Design the contact through which a robotic mower takes its charge. It lies on a flat plastic seat under a clamping cover. Measure from the seat's front edge, its centre line and its surface.

- Current: 7 A for over an hour, several times a day.
- The dock's sprung finger presses inward with 10 N on an upright face 45.5 mm from the centre line, up to 6 mm above the seat.
- The cover's edge is 43 mm from the centre line, and its recess is 0.8 mm high from 20.8 to 70.2 mm back.
- Two 2.9 mm screws pass up through it, 26 and 40 mm back, 17 mm out.
- The lead has a 6.3 x 0.8 mm push-on receptacle. It is pushed on from below and stays under the seat's 3 mm wall, its top 5 mm below the seat's surface. The wall has a 10 mm hole above it, 45.5 mm back and 8 mm out.
- One part number serves both sides of the nose.
- Rain and fertiliser; 30,000 a year.

One strip of 0.8 mm phosphor bronze can be contact face, clamped plate and terminal, with no joint to corrode. It conducts well enough and stays springy, and nickel plating protects the rubbing face. A progressive die pierces, bends and cuts it off.

The plate is 49 mm long. Its outer edge turns up 6 mm, with an inner radius of 1.6 mm, to give the finger its upright face. With 10 N at the tip, the bend sees 60 N mm. The finger is narrow, so only some 12 mm of the bend, twice the lip's height, carries it: that is a modulus of 1.3 mm³ and 47 MPa, far below the 450 MPa or so at which hard strip yields.

At the inner edge a tab 6.3 mm wide turns down 13 mm through the seat's hole and fits the receptacle directly. Its 5 mm² carries 7 A at 1.4 A/mm². The tab stands at mid-length, and there are four 3.2 mm holes where two are used. That makes the piece symmetrical, so turned half round it fits the other side.

The part in build123d (millimetres):

```python
"""Charging contact. Its holes are symmetric, so that one piece serves both sides.

The solid's x starts at its mid-length, 45.5 mm behind the seat's front edge; CONTACT_X and NOSE_SCREWS count from that edge.
y runs outward from the centre line, and z up from the seat.
"""

import math
from build123d import *

SMALL_CLEAR = 3.2
CONTACT_X, CONTACT_Y, CONTACT_T, CONTACT_R, CONTACT_LIP = (21, 70), (11, 45.5), 0.8, 1.6, 6
NOSE_SCREWS = ((26, 17), (40, 17))
TAB_Y = 8
TAB_WIDE = 6.3
TAB_LONG = 13


def rounded(corners, grow=0):
    """The outline through corners (x, y, radius), moved outward by grow."""
    points = [Vector(*c[:2]) for c in corners]
    hand = math.copysign(1, sum(a.cross(b).Z for a, b in zip(points, points[1:] + points[:1])))
    turns = []
    for k, corner in enumerate(corners):
        a, b = (points[k] - points[k - 1]).normalized(), (points[(k + 1) % len(points)] - points[k]).normalized()
        at = points[k] + Vector(a.Y + b.Y, -a.X - b.X) * (hand * grow / (1 + a.dot(b)))
        angle = math.atan2(a.cross(b).Z, a.dot(b))
        if len(corner) > 2 and corner[2] and abs(angle) > 1e-6:
            r = max(corner[2] + grow * hand * math.copysign(1, angle), 0.3)
            run = r * math.tan(abs(angle) / 2)
            turns.append((at - a * run, at + (b - a).normalized() * (r / math.cos(angle / 2) - r), at + b * run))
        else:
            turns.append((at,))
    edges = []
    for turn, after in zip(turns, turns[1:] + turns[:1]):
        edges += [Edge.make_three_point_arc(*turn)] if len(turn) > 1 else []
        edges.append(Edge.make_line(turn[-1], after[0]))
    return Wire(edges)


def plan(corners, z=0, grow=0):
    """A level sketch that faces up."""
    face = Face(rounded(corners, grow))
    return (face if face.normal_at().Z > 0 else -face).translate((0, 0, z))


def strip(line, left, right):
    """Corners of a wall along an open line of (x, y, radius), reaching so far to its left and right."""
    ways = [Vector(b[0] - a[0], b[1] - a[1]).normalized() for a, b in zip(line, line[1:])]
    edges = [], []
    for (x, y, *r), a, b in zip(line, ways[:1] + ways, ways + ways[-1:]):
        across = Vector(-a.Y - b.Y, a.X + b.X) / (1 + a.dot(b))
        for edge, reach in zip(edges, (left, -right)):
            edge.append((x + across.X * reach, y + across.Y * reach, max(r[0] - reach * math.copysign(1, a.cross(b).Z), 0.3) if r else 0))
    return edges[0] + edges[1][::-1]


middle, half = sum(CONTACT_X) / 2, (CONTACT_X[1] - CONTACT_X[0]) / 2
with BuildPart() as contact:
    with BuildSketch(Plane.YZ):
        add(plan(strip([(CONTACT_Y[0], 0), (CONTACT_Y[1], 0, CONTACT_R + CONTACT_T), (CONTACT_Y[1], CONTACT_LIP)], CONTACT_T, 0)))
    extrude(amount=half, both=True)
    with BuildSketch(Plane.YZ):
        add(plan(strip([(TAB_Y + CONTACT_T / 2, -TAB_LONG), (TAB_Y + CONTACT_T / 2, 0, CONTACT_R), (CONTACT_Y[0], 0)], CONTACT_T, 0)))
    extrude(amount=TAB_WIDE / 2, both=True)
    with Locations(*[(s * (x - middle), y) for x, y in NOSE_SCREWS for s in (-1, 1)]):
        Hole(SMALL_CLEAR / 2)

result = contact.part
```
